- Cover of an indoor rover: opened without tools, carries the sensors, and lifts all 1.5 kg.
- Datum: centre of the rim plane; z up, front -y, bearings from the front toward the left.
- Bowl: seat to radius 104.7, collar 100.5. Lugs to radius 103.6, z 1.4 to 5.1, undersides 45°, at 60, 150, 240, 330° (spans 10, 10, 16, 10°). Locks 30° clockwise; collar notches at 95.5 and 275.5°.
- Tyres reach radius 112; overhang them by 8.
- Sensor bracket: dovetail key, 22 to 16 wide, on z 9.5, slides forward to y -115.6; M3 screws from below at (±4.5, -110); latch tooth at x 12.5 to 18, y -112.
- Camera looks out at x 0, z 49; range sensor at x 32, z 41.
- Crown: scanner mount, 46 across, three M3 on radius 16; plug 10.9 across.
- Speakers, 100 x 45, at ±112.5°; warm air leaves.
- Filament beds: 240. 100 a year.

Covering the tyres by 8 mm takes a diameter of 240 mm at least, which leaves no margin on the filament beds. I sinter the dome in PA12, 244.8 mm across with a 3 mm wall. Powder needs no supports, so the lock, rail and tie loops can all be part of it, and the open rim lets loose powder out.

A ledge inside the rim holds the lock. Each lug enters a flared notch and turns along a 45° track with 0.4 mm of play to a stop. The wide notch allows one position only. Two fingers cut free in the ledge spring into the collar's notches; nylon stands repeated bending.

The sphere is cut off at 120 mm, which leaves a flat 48 mm across for the scanner's mount, with a 12 mm hole for its plug.

A rail block with a flared groove takes the bracket. Its latch lies 16 mm above a 13 mm hole in the rim, which is too narrow for most adults' fingers to reach that far; the key for the bracket's screws goes through and lifts it. On each side 105 holes of 3 mm pass sound and air.

The part in build123d (millimetres):

```python
"""Dome."""

import math
from build123d import *

UP = (Align.CENTER, Align.CENTER, Align.MIN)
DOWN = (Align.CENTER, Align.CENTER, Align.MAX)
SIDES = (1, -1)  # left, right
WALL = 3
PLAY = 0.4  # between printed faces that slide
LEAD_IN = 0.4
PCB_T = 1.6
M3_CLEAR = 3.4
COLLAR_R = 100.5
LOCK_TURN = 30
LUGS = [(60, 10), (150, 10), (240, 16), (330, 10)]  # bearing and span; the wide one keys the dome
LUG_FOOT = 1.4
LUG_OUT = 3.1
LOCK_RING_R, LOCK_RING_H = 109, 5.5
NOTCH_SPARE, NOTCH_FLARE = 2, 1  # degrees: an entry notch is wider than its lug, and flares to both sides
DETENTS = {"left detent": 90, "right detent": 270}  # opposed, so that side play can't free them; about 3 N m to open
DETENT_SPAN, DETENT_T, DETENT_H, DETENT_SLIT, DETENT_LIFT = 15, 2.4, 12, 2, 0.5
NOSE_TIP, NOSE_BITE, NOSE_AHEAD = 1, 1.1, 5.5  # flanks at 45 degrees
MARK_BEARING, MARK_L = 180, 8  # the base's tick meets the dome's short one to set it on, and its long one when locked
DOME_D, DOME_H = 244.8, 120
GROOVE_W, GROOVE_DEPTH = 1, 0.6
RING_GROOVES = (11.5, 37.4, 54.1, 73.2)  # latitudes
PANELS = 8
CAMERA_Z, CAMERA_PORT_D, CAMERA_RING_D, CAMERA_RING_BORE = 49, 24, 31.5, 25.5
RANGE_X, RANGE_Z, RANGE_PORT_D, RANGE_RING_D = 32, 41, 11, 17.5
RING_H = 1.2
GRILLE_BEARING, GRILLE_LATITUDE = 112.5, 24.5
GRILLE_ROWS, GRILLE_PITCH, GRILLE_ROW_PITCH, GRILLE_HOLE_D = (14, 15, 16, 15, 16, 15, 14), 5.2, 4.4, 3
LOOP_SPREAD, LOOP_RISE = 12, 12  # speaker tie loops, degrees from the grille's middle
CROWN_HOLE_D, CROWN_BOLT_R = 12, 16
SADDLE_L, SADDLE_W, SADDLE_H, SADDLE_ROOF = 9, 10, 4.4, 2.2
HARNESS_TIE_W = 2.5
HARNESS_TIE_T = 1
DOME_SADDLE_BEARING = 335
DOME_SADDLE_LATITUDE = 50
BRACKET_DEPTH = 35.6
BRACKET_Y = -80
RAIL_FLOOR = 9.5
RAIL_X0, RAIL_X1, RAIL_MOUTH, RAIL_TOP = -15, 18, -101, 15.5
KEY_FOOT, KEY_NECK, KEY_H = 22, 16, 8
KEY_SCREWS, KEY_SCREW_SEAT = [(s * 4.5, -110) for s in SIDES], 5.5
LATCH_X0 = 12.5
LATCH_X1 = 26
LATCH_L = 34
LATCH_TIP_T = 1.2
TOOTH_L, TOOTH_H, LATCH_LIFT = 4, 1.7, 1.9  # the tooth bites 1.3; a lip in the dome ends the arm's lift
RELEASE_AT, RELEASE_D = (25, -109), 13  # the key for the bracket's screws goes up through the rim to the latch arm's tip
RANGE_PCB_W, RANGE_PCB_H = 28.5, 23
RANGE_CHIP_UP = 8  # the chip lies between the screws, at the end away from the socket
RANGE_STANDOFF, RANGE_ROOM = 16.7, 0.8  # so near the wall that the port clears half-angles of 20 degrees from emitter and receiver
TIE_W = 4.8
TUNNEL_H = 2.2
DOME_R = DOME_D / 2
LEDGE_R = COLLAR_R + PLAY
CROWN_BOLTS = [(CROWN_BOLT_R * math.sin(math.radians(a)), CROWN_BOLT_R * math.cos(math.radians(a))) for a in (0, 120, 240)]
RANGE_Y = BRACKET_Y - WALL - RANGE_STANDOFF
RANGE_PCB_Z = RANGE_Z - RANGE_CHIP_UP
LATCH_Z = RAIL_TOP + PLAY


def polar(radius, bearing):
    return radius * math.sin(math.radians(bearing)), -radius * math.cos(math.radians(bearing))


def meridian(bearing):
    """The upright plane through the dome's axis, with x outward at that bearing."""
    return Plane.XZ.rotated((0, 0, bearing - 90))


def on_dome(bearing, latitude, radius=DOME_R):
    """The plane that touches a sphere there, with z outward and y toward the crown."""
    b, t = math.radians(bearing), math.radians(latitude)
    normal = Vector(math.sin(b) * math.cos(t), -math.cos(b) * math.cos(t), math.sin(t))
    return Plane(normal * radius, x_dir=(math.cos(b), math.sin(b), 0), z_dir=normal)


def inner_face(outside):
    """The wall's inside behind that plane, with z inward and x clockwise."""
    return Plane(outside.origin - outside.z_dir * WALL, x_dir=-outside.x_dir, z_dir=-outside.z_dir)


DOME_SADDLE = inner_face(on_dome(DOME_SADDLE_BEARING, DOME_SADDLE_LATITUDE))


def arc_of(points, bearing, span):
    """A section of (radius, height) points, swept about the upright axis from that bearing."""
    with BuildPart() as swept:
        with BuildSketch(meridian(bearing)):
            Polygon(*points, align=None)
        revolve(axis=Axis.Z, revolution_arc=span)
    return swept.part


def nose_outline(grow):
    """A detent's nose, or its seat; x points outward from the collar's face."""
    tip, back = NOSE_TIP / 2, PLAY + 1
    half = [(-NOSE_BITE - grow, tip), (back, tip + back + NOSE_BITE + grow)]
    return half + [(x, -y) for x, y in reversed(half)]


def half_ball(radius):
    with BuildPart() as ball:
        with BuildSketch(meridian(180)):
            Circle(radius)
            Rectangle(radius + 1, radius + 1, align=Align.MIN, mode=Mode.INTERSECT)
        revolve(axis=Axis.Z)
    return ball.part


def dovetail(grow, height):
    """Section of the bracket's key, or of its groove."""
    foot, neck, top = KEY_FOOT / 2 + grow, KEY_NECK / 2 + grow, RAIL_TOP - RAIL_FLOOR
    half = [(foot, 0), (foot, 0.8), (neck, top), (neck, height)]
    return half + [(-x, z) for x, z in reversed(half)]


def port_ring(x, z, outside, bore):
    """The raised ring round a port that runs straight ahead."""
    with BuildPart() as ring:
        with BuildSketch(Plane.XZ):
            with Locations((x, z)):
                Circle(outside / 2)
                Circle(bore / 2, mode=Mode.SUBTRACT)
        extrude(amount=DOME_D)
        add(half_ball(DOME_R + RING_H), mode=Mode.INTERSECT)
        add(half_ball(DOME_R - 1), mode=Mode.SUBTRACT)
    return ring.part


def panel_groove(low, high, bearing):
    """An upright groove between two latitudes."""
    with BuildPart() as groove:
        with BuildSketch(meridian(bearing)):
            Circle(DOME_R + 1)
            Circle(DOME_R - GROOVE_DEPTH + 0.1, mode=Mode.SUBTRACT)
            Polygon((0, 0), *[Vector(DOME_D, 0).rotate(Axis.Z, a) for a in (low, high)], align=None, mode=Mode.INTERSECT)
        extrude(amount=GROOVE_W / 2, both=True)
    return groove.part


def grille_holes(side):
    """Staggered rows of holes that all point at the dome's centre."""
    middle, holes = on_dome(side * GRILLE_BEARING, GRILLE_LATITUDE), []
    for row, count in enumerate(GRILLE_ROWS):
        for k in range(count):
            way = middle.from_local_coords(((k - (count - 1) / 2) * GRILLE_PITCH, (row - len(GRILLE_ROWS) // 2) * GRILLE_ROW_PITCH, 0)).normalized()
            holes.append(Plane(way * (DOME_R - WALL / 2), z_dir=way).location)
    return holes


def saddle():
    """A bridge on a wall at z = 0: the leads lie on it along x, and a tie passes under its roof."""
    with BuildPart() as bridge:
        with Locations((0, 0, SADDLE_H)):
            Box(SADDLE_L, SADDLE_W, SADDLE_H + 1, align=DOWN)
        with Locations((0, 0, SADDLE_H - SADDLE_ROOF)):
            Box(HARNESS_TIE_W + 1, SADDLE_W, HARNESS_TIE_T + 0.8, align=DOWN, mode=Mode.SUBTRACT)
    return bridge.part


def notch_flare(bearing, span):
    """The funnel under a lug's entry notch."""
    with BuildPart() as funnel:
        for z, grow, radius in ((0, NOTCH_FLARE, LEDGE_R + LUG_OUT + LEAD_IN), (LUG_FOOT, 0, LEDGE_R + LUG_OUT)):
            with BuildSketch(Plane.XY.offset(z)):
                with BuildLine():
                    first, middle, last = [polar(radius, b) for b in (bearing - grow, bearing + span / 2, bearing + span + grow)]
                    ThreePointArc(first, middle, last)
                    Polyline(last, polar(LEDGE_R - 2, bearing + span + grow), polar(LEDGE_R - 2, bearing - grow), first)
                make_face()
        loft(ruled=True)
    return funnel.part


def rail_block():
    """The block on the ledge that takes the camera bracket."""
    with BuildPart() as rail:
        with Locations((RAIL_X0, RAIL_MOUTH, 0)):
            Box(RAIL_X1 - RAIL_X0, DOME_R, RAIL_TOP, align=(Align.MIN, Align.MAX, Align.MIN))
        with Locations((LATCH_X0, BRACKET_Y - LATCH_L + 2 * TOOTH_L, LATCH_Z + LATCH_TIP_T + LATCH_LIFT + 0.2)):  # lip over the latch's tip
            Box(LATCH_X1 - LATCH_X0, DOME_R, WALL, align=(Align.MIN, Align.MAX, Align.MIN))
        add(half_ball(DOME_R - WALL / 2), mode=Mode.INTERSECT)
        mouth = Plane.XZ.offset(-RAIL_MOUTH).shift_origin((0, RAIL_MOUTH, RAIL_FLOOR))
        with BuildSketch(mouth):
            Polygon(*dovetail(PLAY, KEY_H), align=None)
        extrude(amount=BRACKET_DEPTH + RAIL_MOUTH - BRACKET_Y, mode=Mode.SUBTRACT)
        for grow, depth in ((PLAY + 0.8, 0), (PLAY, 1.5)):  # lead-in
            with BuildSketch(mouth.offset(depth)):
                Polygon(*dovetail(grow, KEY_H), align=None)
        loft(ruled=True, mode=Mode.SUBTRACT)
        with Locations((LATCH_X0 - PLAY, BRACKET_Y - LATCH_L + TOOTH_L / 2, RAIL_TOP)):  # notch for the latch's tooth
            Box(RAIL_X1, TOOTH_L + 2 * PLAY, TOOTH_H, align=(Align.MIN, Align.CENTER, Align.MAX), mode=Mode.SUBTRACT)
    return rail.part


with BuildPart() as dome:
    with BuildSketch(meridian(180)):
        Circle(DOME_R)
        Rectangle(DOME_D, DOME_H, align=Align.MIN, mode=Mode.INTERSECT)
        with BuildSketch(mode=Mode.SUBTRACT):
            Circle(DOME_R - WALL)
            with Locations((0, WALL)):
                Rectangle(DOME_D, DOME_H - 2 * WALL, align=Align.MIN, mode=Mode.INTERSECT)
        Rectangle(LOCK_RING_R, LOCK_RING_H, align=Align.MIN)  # ledge and lock ring
        Rectangle(LEDGE_R, LOCK_RING_H, align=Align.MIN, mode=Mode.SUBTRACT)
        Polygon((LEDGE_R - 1, 0), (LEDGE_R + LEAD_IN, 0), (LEDGE_R - 1, 1 + LEAD_IN), align=None, mode=Mode.SUBTRACT)
        for latitude in RING_GROOVES:
            with PolarLocations(DOME_R, 1, latitude):
                Rectangle(2 * GROOVE_DEPTH, GROOVE_W, mode=Mode.SUBTRACT)
    revolve(axis=Axis.Z)

    # Panels: the two middle bands are staggered; no groove stands at the camera or over a grille
    step = 360 / PANELS
    lower = [k * step for k in range(1, PANELS)]
    upper = [s * (k + 0.5) * step for s in SIDES for k in range(PANELS // 2) if (k + 0.5) * step != GRILLE_BEARING]
    add([panel_groove(*RING_GROOVES[0:2], b) for b in lower] + [panel_groove(*RING_GROOVES[1:3], b) for b in upper], mode=Mode.SUBTRACT)

    # Ticks at the rear of the rim, for "locked" and "set on"
    tick = math.degrees(MARK_L / DOME_R)
    add([panel_groove(-1, tick, MARK_BEARING), panel_groove(-1, tick / 2, MARK_BEARING - LOCK_TURN)], mode=Mode.SUBTRACT)

    # Ports
    add([port_ring(0, CAMERA_Z, CAMERA_RING_D, CAMERA_RING_BORE), port_ring(RANGE_X, RANGE_Z, RANGE_RING_D, RANGE_PORT_D - 1)])
    with BuildSketch(Plane.XZ):
        with Locations((0, CAMERA_Z)):
            Circle(CAMERA_PORT_D / 2)
        with Locations((RANGE_X, RANGE_Z)):
            Circle(RANGE_PORT_D / 2)
    extrude(amount=DOME_D, mode=Mode.SUBTRACT)
    with BuildSketch(Plane.XZ):  # room for the corner of the range sensor's board
        with Locations((RANGE_X, RANGE_PCB_Z)):
            RectangleRounded(RANGE_PCB_W + 2 * RANGE_ROOM, RANGE_PCB_H + 2 * RANGE_ROOM, 1.5 + RANGE_ROOM)
    extrude(amount=PCB_T + RANGE_ROOM - RANGE_Y, mode=Mode.SUBTRACT)

    # Twist lock: a track for each lug, with its flared entry notch and a stop at each end
    outer, flank, slack = LEDGE_R + LUG_OUT, LUG_FOOT - 1, 0.05
    for bearing, span in LUGS:
        start = bearing - span / 2 - LOCK_TURN - slack
        add(arc_of([(LEDGE_R - 1, flank), (outer, LUG_FOOT + LUG_OUT), (outer, LOCK_RING_H + 1), (LEDGE_R - 1, LOCK_RING_H + 1)], start, span + LOCK_TURN + 2 * slack), mode=Mode.SUBTRACT)
        add(arc_of([(LEDGE_R - 1, -1), (outer, -1), (outer, LOCK_RING_H), (LEDGE_R - 1, LOCK_RING_H)], start, span + NOTCH_SPARE), mode=Mode.SUBTRACT)
        add(notch_flare(start, span + NOTCH_SPARE), mode=Mode.SUBTRACT)

    # Detents: fingers cut free in the lock ring, whose noses drop into the base's collar
    back = LEDGE_R + DETENT_T
    for bearing in DETENTS.values():
        root = bearing - DETENT_SPAN / 2
        for r1, start, span in ((back, root, DETENT_SPAN), (LOCK_RING_R, root - 5, 5)):  # the finger, and the block at its root
            add(arc_of([(LEDGE_R, 1), (r1, 1), (r1, DETENT_H), (LEDGE_R, DETENT_H)], start, span))
        with BuildSketch():
            with PolarLocations(COLLAR_R, 1, bearing + NOSE_AHEAD - 90):
                Polygon(*reversed(nose_outline(0)), align=None)
        extrude(amount=LOCK_RING_H)
        for r0, r1, top, start, span in ((back, back + DETENT_SLIT, LOCK_RING_H + 1, root, DETENT_SPAN + 1), (LEDGE_R - 2, back + 1, DETENT_LIFT, root, DETENT_SPAN + 0.5),
                                         (LEDGE_R - 2, back + 1, LOCK_RING_H + 1, root + DETENT_SPAN, 1)):
            add(arc_of([(r0, -1), (r1, -1), (r1, top), (r0, top)], start, span), mode=Mode.SUBTRACT)

    with Locations(DOME_SADDLE):
        add(saddle())

    add(rail_block())
    with Locations(*[Location((x, y, 0), (180, 0, 0)) for x, y in KEY_SCREWS]):
        CounterBoreHole(M3_CLEAR / 2, 3.2, KEY_SCREW_SEAT, RAIL_FLOOR + 1)
    with Locations(RELEASE_AT):
        Cylinder(RELEASE_D / 2, LOCK_RING_H, align=UP, mode=Mode.SUBTRACT)

    # Loops for the ties of the optional speakers
    with Locations(*[on_dome(s * GRILLE_BEARING + u * LOOP_SPREAD, GRILLE_LATITUDE + v * LOOP_RISE, DOME_R - WALL).location for s in SIDES for u in SIDES for v in SIDES]):
        with Locations((0, 0, 1)):
            Box(TIE_W + 6, 4, TUNNEL_H + 3.2, align=DOWN)
        with Locations((0, 0, -0.2)):
            Box(TIE_W + 1.2, 5, TUNNEL_H, align=DOWN, mode=Mode.SUBTRACT)

    # Crown: the lidar's lead and the adapter's screws
    with Locations((0, 0, DOME_H)):
        Hole(CROWN_HOLE_D / 2, 2 * WALL)
        with Locations(*CROWN_BOLTS):
            Hole(M3_CLEAR / 2, 2 * WALL)

    with Locations(*grille_holes(1), *grille_holes(-1)):
        Cylinder(GRILLE_HOLE_D / 2, WALL + 1, mode=Mode.SUBTRACT)

result = dome.part
```
